- Purpose: closes the forward end of a small seawater ballast tank that lies level in an underwater vehicle, and takes its only hose.
- Tank tube: 6061 aluminium, 209.55 mm outside with a 12.7 mm wall.
- Hose fitting: M16 stem 16 mm long, head 26 mm across. The pump must draw the tank almost empty through it.
- From the tube's end to the next frame there are 102 mm, for lid, fitting and the hose's bend.
- Pressure: 10.1 MPa from outside with the tank empty; 1 MPa from inside when full.
- The tank is never opened in service.
- Quantity: 12 a year.

A tank that is never opened needs no seal or screws, so the lid is welded to the tube. It is a plain disc turned from 6061 bar, with a 2 mm spigot that centres it in the bore with 0.5 mm of play a side.

That weld needs a groove: with square edges the disc would meet the tube flush, and a bead laid there would fuse only the outer part of the 12.7 mm wall. So its outer edge on the tube's side has a chamfer of 10 mm at 45°, which leaves a land of 2.7 mm to stand on the tube.

At 31 mm thick, or 33 with the spigot, the middle sees at most 1.24 × 10.1 × (92.1/33)² = 98 MPa. With 6 mm less it would see 146. If the tube holds the rim stiffly, the stress there is 67 MPa. That matters because welding softens the metal at the rim.

The port lies 78 mm below the centre, so only about 7 mm of water stays under its hole. This puts the hole near the weld, and the finished tank must be pressure-tested. The M16 thread is 20 mm deep and is cut after welding, so that heat cannot distort it.

CAD program (FreeCAD, mm):

```python
"""Side tank lid."""

import FreeCAD as App
import Part
from FreeCAD import Vector

SIDE_TANK_D = 209.55
SIDE_TANK_WALL = 12.7
TANK_END_T = 31
TANK_END_SPIGOT = 2
TANK_END_BEVEL = 10  # at 45 degrees, the groove for the weld
SIDE_TANK_PORT = (0, -78)
METRIC = {3: (0.5, 3.4, 5.5, 2.5, 6.5), 4: (0.7, 4.5, 7, 3, 8), 5: (0.8, 5.5, 8.5, 4, 10), 6: (1, 6.6, 10, 5, 11), 8: (1.25, 9, 13, 6, 15), 10: (1.5, 11, 16, 8, 18), 12: (1.75, 13.5, 18, 10, 20), 16: (2, 17.5, 24, 14, 26)}
PITCH = {size: row[0] for size, row in METRIC.items()}


def rod(d, start, end, at=(0, 0)):
    return Part.makeCylinder(d / 2, abs(end - start), Vector(*at, min(start, end)))


def tap(shape, at, top, size, depth, through):
    """A thread of that depth; its core hole runs on as far as through."""
    pitch = PITCH[size]
    core, end = round(size - pitch + 0.01, 1), through + 1
    thread = rod(size, top + 1.5, top - depth, at)
    core_hole = rod(core, top + 1.5, top - end, at)
    return shape.cut(thread.fuse(core_hole))


def tank_end():
    """It stands on the tube's end, which lies on z = 0; its spigot centres it for welding."""
    bevel = Part.makeCone(SIDE_TANK_D / 2 - TANK_END_BEVEL, SIDE_TANK_D / 2, TANK_END_BEVEL)
    plate = rod(SIDE_TANK_D, TANK_END_BEVEL, TANK_END_T)
    spigot = rod(SIDE_TANK_D - 2 * SIDE_TANK_WALL - 1, -TANK_END_SPIGOT, 0)
    return bevel.multiFuse([plate, spigot]).removeSplitter()


end = tank_end()
end = tap(end, SIDE_TANK_PORT, TANK_END_T, 16, 20, TANK_END_T + TANK_END_SPIGOT)

result = end.removeSplitter()
Part.show(result)
```
